One pinion is wanted for three small motors in a robot vacuum, two that drive its wheels and one that drives its brush roller. All have a 2 mm steel shaft, knurled to stand 0.15 mm over its core. Teeth are module 0.5 at 20 degrees. The wheel drives have a 60-tooth gear at 18 mm centres, 3 mm wide, and 4.2 mm of room along the shaft, with the gear's face starting 0.4 mm from the inner end. The roller drive has a 44-tooth gear at 14 mm centres, 2.6 mm wide, with more room. Both gears can still take whatever profile correction the pinion needs. At the current limit the wheel motors give 4.5 mN m and the roller motor 9.5 mN m; rated speeds reach 5,400 rpm. The yearly need is 150,000.

Both centre distances give 12 teeth. Uncorrected, so few teeth would be undercut at the root, so I shift the profile outward by 0.3 module and ask for the opposite shift on the gears; the centres stay as they are.

The roller motor sets the load: 9.5 / 3 = 3.2 N at the pitch circle, or 3.2 / (2.6 x 0.5 x 0.25) = 10 MPa in the tooth. Moulded acetal carries that easily and runs quietly with little grease.

A width of 3.8 mm covers the wider gear with 0.3 mm over at one end and 0.5 mm at the other, and still fits the 4.2 mm of room. One part therefore serves all three motors.

The bore is 1.96 mm, so it grips the shaft's core and the knurl bites in. About 1.5 mm of material remains between bore and tooth roots to take that strain. A lead-in at one end starts the press.

The part in FreeCAD (millimetres):

```python
"""Motor pinion."""

import math
import FreeCAD as App
import Part
from FreeCAD import Vector

LEAD_IN = 0.3
PRESS = 0.04  # on the core of a steel pin or shaft; its knurl stands 0.15 over the core and isn't drawn
MODULE, BACKLASH = 0.5, 0.08
PINION, PINION_W, SHIFT = 12, 3.8, 0.3
SHAFT_D = 2


def polar(r, angle):
    return Vector(r * math.cos(math.radians(angle)), r * math.sin(math.radians(angle)), 0)


def bore(d, z0, z1):
    """A hole from z0 up to z1, with a lead-in at z0."""
    r = d / 2
    hole = Part.makeCylinder(r, z1 - z0, Vector(0, 0, z0))
    return hole.fuse(Part.makeCone(r + LEAD_IN, r, LEAD_IN, Vector(0, 0, z0)))


def teeth(count, shift=0):
    """An involute gear of 20 degrees, with a tooth on the x axis."""
    pitch, alpha = MODULE * count / 2, math.radians(20)
    base, tip, root = pitch * math.cos(alpha), pitch + MODULE * (1 + shift), pitch - MODULE * (1.25 - shift)
    involute = lambda a: math.tan(a) - a
    thick = MODULE * (math.pi / 2 + 2 * shift * math.tan(alpha)) - BACKLASH / 2
    half = lambda r: math.degrees(thick / (2 * pitch) + involute(alpha) - involute(math.acos(min(base / r, 1))))
    start, step = base if base > root + 0.15 else root, 360 / count
    flank = [start, (2 * start + tip) / 3, tip]
    edges = []
    for k in range(count):
        a = step * k
        if start > root:
            edges.append(Part.LineSegment(polar(root, a - half(root)), polar(base, a - half(base))).toShape())
        edges.append(Part.Arc(*[polar(r, a - half(r)) for r in flank]).toShape())
        edges.append(Part.Arc(polar(tip, a - half(tip)), polar(tip, a), polar(tip, a + half(tip))).toShape())
        edges.append(Part.Arc(*[polar(r, a + half(r)) for r in reversed(flank)]).toShape())
        if start > root:
            edges.append(Part.LineSegment(polar(base, a + half(base)), polar(root, a + half(root))).toShape())
        edges.append(Part.Arc(polar(root, a + half(root)), polar(root, a + step / 2), polar(root, a + step - half(root))).toShape())
    return Part.Face(Part.Wire(edges))


pinion = teeth(PINION, SHIFT).extrude(Vector(0, 0, PINION_W))
pinion = pinion.cut(bore(SHAFT_D - PRESS, 0, PINION_W))

result = pinion
Part.show(result)
```
